A hose conduit arches over a welding robot's elbow and ends in a bought clamp, which this part holds above the flat top of the elbow housing. Take the housing's top as height 0 and the clamp's foot face as x 0: the foot, 46 × 34 mm and tilted by 30°, is centred at y 0 and height 70, and has two M6 threads at y −13, height 77.5 and y 13, height 62.5, while the conduit's axis runs 52 mm in front, at x −52. The housing has M8 threads at (26, −32), (26, −54) and (50, −43). As the elbow swings, the conduit may pull with 200 N any way; the air carries weld spatter, and 800 are needed a year.

The clamp needs an upright face and the housing offers a level one, so a single bend joins them. I use 5 mm S355, laser cut, bent and painted.

The housing's threads lie to one side of the clamp. The foot therefore runs from y −66 to 24, and the upright tapers from that 90 mm at the bend to 48 mm at the top, which backs the clamp's foot but for one corner that overhangs by 4 mm. The taper puts the metal where the moment is.

The conduit's axis is √(52² + 70²) = 87 mm from the bend, so a 200 N pull can load the root with 17.4 N·m. The section there has 90 × 5² / 6 = 375 mm³, so the stress is 46 MPa; what the thickness buys is a clamp that does not wag.

The nearer M8 screws sit 26 mm from the upright's face, which leaves about 7 mm between their heads and the end of the bend. The clamp's screws go in from the back of the upright through 6.6 mm holes.

CAD program (OpenSCAD, mm):

```openscad
// Elbow post.

$fn = 96;
eps = 0.01;

M6_CLEARANCE = 6.6;
M8_CLEARANCE = 9;

// Bent sheet
t = 5;
radius = 1.5 * t;
height = 98;
foot = 62;
span = [-66, 24];

// Corners (y, z, radius)
ELBOW_POST_SHAPE = [
    [24, -1, 0],
    [24, height, 8],
    [-24, height, 14],
    [-66, 24, 14],
    [-66, -1, 0]
];
ELBOW_POST_BOLTS = [[26, -32], [26, -54], [50, -43]];

clamp_height = 70;
clamp_tilt = 30;
clamp_bolts = [-15, 15];

// Points of an outline from counterclockwise corners (u, v, radius).
function outline(corners, steps = 24) = [
    for (k = [0 : len(corners) - 1])
        let (
            n = len(corners),
            here = [corners[k][0], corners[k][1]],
            r = corners[k][2],
            before = corners[(k + n - 1) % n],
            after = corners[(k + 1) % n],
            heading = atan2(here[1] - before[1], here[0] - before[0]),
            next = atan2(after[1] - here[1], after[0] - here[0]),
            turn = (next - heading + 360) % 360,
            back = r * tan(turn / 2),
            centre = here - back * [cos(heading), sin(heading)]
                   + r * [-sin(heading), cos(heading)]
        )
        each r == 0 ? [here] : [
            for (i = [0 : steps])
                let (a = heading + turn * i / steps)
                centre + r * [sin(a), -cos(a)]
        ]
];

// The region above and right of (at, at), with that corner rounded.
module bend_side(at, r, right, top) {
    hull() {
        translate([at + r, at + r]) circle(r);
        polygon([[right, at], [right, top], [at, top]]);
    }
}

module fold() {
    translate([0, span[1] + 1, 0])
        rotate([90, 0, 0])
            linear_extrude(span[1] - span[0] + 2)
                difference() {
                    bend_side(0, radius + t, foot, height + 1);
                    bend_side(t, radius, foot + 1, height + 2);
                }
}

module clearance_hole(d) {
    translate([0, 0, -0.5]) cylinder(d = d, h = t + 0.5 + eps);
}

difference() {
    intersection() {
        fold();
        translate([-1, 0, 0])
            rotate([90, 0, 90])
                linear_extrude(foot + 2)
                    polygon(outline(ELBOW_POST_SHAPE));
    }

    for (p = ELBOW_POST_BOLTS)
        translate(p) clearance_hole(M8_CLEARANCE);

    translate([0, 0, clamp_height])
        rotate([-clamp_tilt, 0, 0])
            for (y = clamp_bolts)
                translate([0, y, 0])
                    rotate([0, 90, 0])
                        clearance_hole(M6_CLEARANCE);
}
```
